- Lower equipment deck of a small satellite. Launch sends 8 kN along the axis, 2.7 kN across and a tilting moment of 1000 N m through it. One a year; keep it light.
- Datum: centre of the top face; angles from x.
- Rim: octagonal frame, 524 inside across flats, a flat facing x. Each flat: two M4 screws, ±60 from its middle, 6 down. Flats at 0, 90, 180 and 270°: also two M3, ±5, same height.
- Below: thrust tube, 150 inside, 170 outside; twelve M4 on r 80 from 0°, two 3 mm dowels on r 80 at 7.5° and 187.5°, spacing ±0.11.
- On top: eight boxes, M4 at r 228, ±42 sideways, every 45°; batteries, M4 at (±87, ±40) and (±87, ±72); four posts, M4 on r 172 from 22.5°.
- Underneath, on the diagonals: four boxes, M3 at r 206, ±37 sideways.
- Tube glands M8 × 1 at x = 102, -102, -126.
- Cable bundles, 20 across, on r 150 at the diagonals.

The rim decides the thickness: M4 screws enter it edgewise, so I take 12 mm plate, which leaves 4 mm above and below each thread. The rim is 16 wide, enough for 11 mm of thread and its core hole.

Elsewhere 12 mm is too much. Two rings of pockets, 8 deep from below, leave a 4 mm floor and ribs 8 to 10 mm wide, and save about 2.9 kg. The ribs run to the octagon's corners, so the post screws at 22.5° find full depth. Inside r 118 the plate stays solid, for the batteries and the thrust tube. The middle carries nothing; a 140 bore saves another 0.5 kg.

The tube's screws are countersunk from above, and take 8000 / 12 = 670 N each from the axial load alone. The tilt adds 2 × 1000 / (12 × 0.08) = 2080 N to the worst one, 2750 N in all, so they are A4-80 and drawn to 3.5 kN, which is 400 MPa of the 600 they yield at. A torque wrench may fall a fifth short, and the 2800 N left still keep the joint shut. One dowel gets a round hole, the other a slot 3.02 × 4 that points at it, since two round holes would not accept ±0.11. Both are cut from one zero while the 6061-T6 plate is routed; threads and countersinks follow in a jig.

CAD program (CadQuery, mm):

```python
"""Lower deck."""

import math
import cadquery as cq

PITCH = {2: 0.4, 2.5: 0.45, 3: 0.5, 4: 0.7, 5: 0.8, 6: 1, 8: 1, 10: 1.5, 16: 1}  # M8 and M16 are fine threads
CLEAR = {2: 2.4, 2.5: 2.9, 3: 3.4, 4: 4.5, 5: 5.5, 6: 6.6}
SUNK_HEAD = {3: (6.72, 2), 4: (8.96, 2.5)}  # ISO 10642: head, key
SLIP = 0.02
DOWEL_DEEP = 6
DOWEL_SLOT = 4  # the length of the slot for the second dowel of a pair: their distance may stray by 0.5
APOTHEM = 265
SHEET, SHEET_R = 3, 4
DECK_CABLE_D = 24
DECK_T, DECK_FLOOR, DECK_RIB, DECK_POCKET_R = 12, 4, 10, 6
DECK_HALF = APOTHEM - SHEET
DECK_BAYS = ((118, 180), (188, 246))
DECK_SCREW_T, DECK_CABLE_R = 60, 150
LOWER_DECK_BORE = 140
POST_R = 172
JUNCTION_R = 206
JUNCTION_SCREW = 37
CYLINDER_D = 170
CYLINDER_END = 10
RING_SCREWS = 24
DECK_RING_SCREWS = 12
STAGGER = 180 / RING_SCREWS
BOOM_CATCH_SCREW = 5
UNIT_R = 196
UNIT_FOOT = (42, 32)
BATTERY_Y = 56
BATTERY_FOOT = (87, 16)
JET_GLAND = 102
FILL_GLAND = -126
QUARTERS, DIAGONALS, EIGHTHS, BOTH = range(0, 360, 90), range(45, 360, 90), range(0, 360, 45), (-1, 1)
CYLINDER_BOLT_R = (CYLINDER_D - CYLINDER_END) / 2
GLANDS = [(x, 0) for x in (JET_GLAND, -JET_GLAND, FILL_GLAND)]
UNIT_FEET = [(UNIT_R + UNIT_FOOT[1], s * UNIT_FOOT[0]) for s in BOTH]
BATTERY_FEET = [(i * BATTERY_FOOT[0], b * BATTERY_Y + j * BATTERY_FOOT[1]) for b in BOTH for i in BOTH for j in BOTH]
JUNCTION_SCREWS = [(JUNCTION_R, s * JUNCTION_SCREW) for s in BOTH]


def around(points, angles):
    turns = [(math.cos(math.radians(a)), math.sin(math.radians(a))) for a in angles]
    return [(x * c - y * s, x * s + y * c) for c, s in turns for x, y in points]


def cut_around(body, tool, angles):
    for a in angles:
        body = body.cut(tool.rotate((0, 0, 0), (0, 0, 1), a))
    return body


def rim_threads(offset, m, depth):
    """A pair of blind threads in the rim, with the core hole two pitches deeper."""
    places = [(s * offset, 0) for s in BOTH]
    return (
        cq.Workplane("YZ", origin=(DECK_HALF, 0, -DECK_T / 2))
        .pushPoints(places)
        .circle(m / 2)
        .extrude(-depth)
        .pushPoints(places)
        .circle(round(m - PITCH[m], 2) / 2)
        .extrude(-(depth + 2 * PITCH[m]))
    )


def half(r):
    return r * math.tan(math.radians(22.5)) - DECK_RIB / 2 / math.cos(math.radians(22.5))


# An octagon, flat on top at z = 0, with ribbed pockets below and threads in its rim.
deck = (
    cq.Workplane("XY")
    .polyline(around([(DECK_HALF, DECK_HALF * math.tan(math.radians(22.5)))], EIGHTHS))
    .close()
    .extrude(-DECK_T)
    .edges("|Z")
    .fillet(SHEET_R + 2)
)
for near, far in DECK_BAYS:
    bay = (
        cq.Workplane("XY", origin=(0, 0, -DECK_FLOOR))
        .polyline([(near, -half(near)), (far, -half(far)), (far, half(far)), (near, half(near))])
        .close()
        .extrude(DECK_FLOOR - DECK_T)
        .edges("|Z")
        .fillet(DECK_POCKET_R)
    )
    deck = cut_around(deck, bay, EIGHTHS)

deck = (
    deck.pushPoints([(0, 0)])
    .hole(LOWER_DECK_BORE)
    .polarArray(DECK_CABLE_R, 45, 360, 4)
    .hole(DECK_CABLE_D)
    .polarArray(POST_R, 22.5, 360, 4)
    .hole(4)
)
deck = cut_around(deck, rim_threads(DECK_SCREW_T, 4, 11), EIGHTHS)
deck = cut_around(deck, rim_threads(BOOM_CATCH_SCREW, 3, 10.5), QUARTERS)

deck = (
    deck.polarArray(CYLINDER_BOLT_R, 0, 360, DECK_RING_SCREWS)
    .cskHole(CLEAR[4], SUNK_HEAD[4][0], 90)  # the 90 degree seat of ISO 10642
    .pushPoints(GLANDS)
    .hole(8)
    .pushPoints(around(UNIT_FEET, EIGHTHS) + BATTERY_FEET)
    .hole(CLEAR[4])
    .pushPoints(around(JUNCTION_SCREWS, DIAGONALS))
    .hole(3)
)

# What goes over two dowels: a hole that locates, and a slot of the same width that clocks.
dowels = (
    cq.Workplane("XY", origin=(0, 0, -DECK_T))
    .moveTo(CYLINDER_BOLT_R, 0)
    .circle((3 + SLIP) / 2)
    .moveTo(-CYLINDER_BOLT_R, 0)
    .slot2D(DOWEL_SLOT, 3 + SLIP)
    .extrude(DOWEL_DEEP + 1)
    .rotate((0, 0, 0), (0, 0, 1), STAGGER)
)

result = deck.cut(dowels)
```
